Where a robot's forearm turns in its elbow, a fixed ring must hold a 105 × 120 × 7 mm shaft seal and keep dust and fingers off the joint. All lengths are from the elbow's flat front face, which is 166 mm across and has a recess 148 mm wide and 3 mm deep and four M3 threads on a 157 mm circle: inside the ring turns a 142 mm flange that ends at 32 mm, then a 108 mm neck to 44 mm, then the seal's 105 mm track to 60 mm. The load is only the seal's drag and an occasional knock, the forearm turns up to 380°/s in a dry hall, the ring's angular position must serve as the mark for the forearm's zero, against a 4 mm gauge hole in the underside of the forearm's neck at 70 mm, and 200 are needed a year.

Every surface that matters here is round and must be concentric with the forearm, so the ring is turned from 6061-T6 and then drilled.

A spigot 2.5 mm long, 0.12 mm smaller than the recess, centres it. The bore is 144 mm, 1 mm clear all round the turning flange, and stays so to 33 mm, just past the flange's end. Then it closes to the 120 mm seal seat. The seal is pressed in from behind against a 107 mm lip, which leaves only 1 mm round the track and shields the rubber.

Outside, a 15 mm flange carries the four M3 screws. In front of it the body tapers from 158 to 123 mm and keeps at least 2.6 mm of wall. The screw circle lies partly under that body, so four notches 6 mm wide let heads and key in.

A 4 mm reamed hole in the flange's underside takes a gauge pin for the forearm's zero. The screws alone would not hold that zero: their 3.4 mm holes let the ring turn 0.15° either way, so a ring that is taken off and refitted could shift the mark by up to 0.3°. A radial slot in the flange's back, 3.02 mm wide, 4 mm long and 4 mm deep, therefore fits over a 3 mm dowel in the elbow's face. The elbow's designer is asked for that dowel, at the bottom of the screw circle, pressed in 7 mm and standing out 3 mm.

With the spigot's play the ring can still turn about 0.05° either way round the dowel, but the gauge hole lies right in front of it, so the mark moves less than 0.02 mm. A dowel at one side would let the mark shift by the spigot's 0.06 mm as well. The slot's depth leaves 1 mm of metal before the gauge hole.

The part in CadQuery (millimetres):

```python
"""Nose ring. z = 0 is the elbow's front face, and z runs along the forearm, away from the elbow; in place, x points up."""

import cadquery as cq

WIDE_FIT = 0.12
LEAD = 0.5  # lead-in chamfer
CLEAR = {3: 3.4, 4: 4.5, 5: 5.5, 6: 6.6, 8: 9, 10: 11, 12: 13.5}

UNIT_4_FLANGE = 142
SEAL_4 = (105, 120, 7)
NOSE_SPIGOT, NOSE_STEP, NOSE_LENGTH = 148, 15, 60
NOSE_PCD, NOSE_NOTCH = 157, 6
NOSE_BORE = UNIT_4_FLANGE + 2
# The (diameter, z) corners of the turned profile
NOSE = [(NOSE_BORE, -2.5), (NOSE_SPIGOT - WIDE_FIT, -2.5), (NOSE_SPIGOT - WIDE_FIT, 0), (166, 0), (166, NOSE_STEP), (158, NOSE_STEP), (158, 25), (123, NOSE_LENGTH),
        (107, NOSE_LENGTH), (107, 56), (SEAL_4[1], 56), (SEAL_4[1], 47), (NOSE_BORE, 33)]
NOSE_SLOT = (1, 3.02, 4)  # radial, for the elbow's 3 mm dowel, behind the gauge hole: between its ends' centres, width, depth

nose = (
    cq.Workplane("XZ")
    .polyline([(d / 2, z) for d, z in NOSE])
    .close()
    .revolve(360, (0, 0, 0), (0, 1, 0))
)
rim = cq.selectors.RadiusNthSelector(-1)
nose = nose.faces("<Z").edges().chamfer(LEAD)
nose = nose.edges("%CIRCLE").edges(rim).edges("<Z").chamfer(LEAD)
nose = nose.edges("%CIRCLE").edges(rim).edges(">Z").chamfer(1)

notches = (
    cq.Workplane("XY", origin=(0, 0, NOSE_STEP))
    .polarArray(NOSE_PCD / 2 + NOSE_NOTCH / 2, 45, 360, 4)
    .slot2D(2 * NOSE_NOTCH, NOSE_NOTCH)
    .extrude(NOSE_LENGTH - NOSE_STEP)
)
dowel_slot = (
    cq.Workplane("XY")
    .center(-NOSE_PCD / 2, 0)
    .slot2D(NOSE_SLOT[0] + NOSE_SLOT[1], NOSE_SLOT[1])
    .extrude(NOSE_SLOT[2])
)
bolt_holes = (
    cq.Workplane("XY")
    .polarArray(NOSE_PCD / 2, 45, 360, 4)
    .circle(CLEAR[3] / 2)
    .extrude(NOSE_STEP)
)
gauge_hole = cq.Workplane("YZ", origin=(-83, 0, 7)).circle(4 / 2).extrude(6)

result = nose.cut(notches).cut(dowel_slot).cut(bolt_holes).cut(gauge_hole)
```
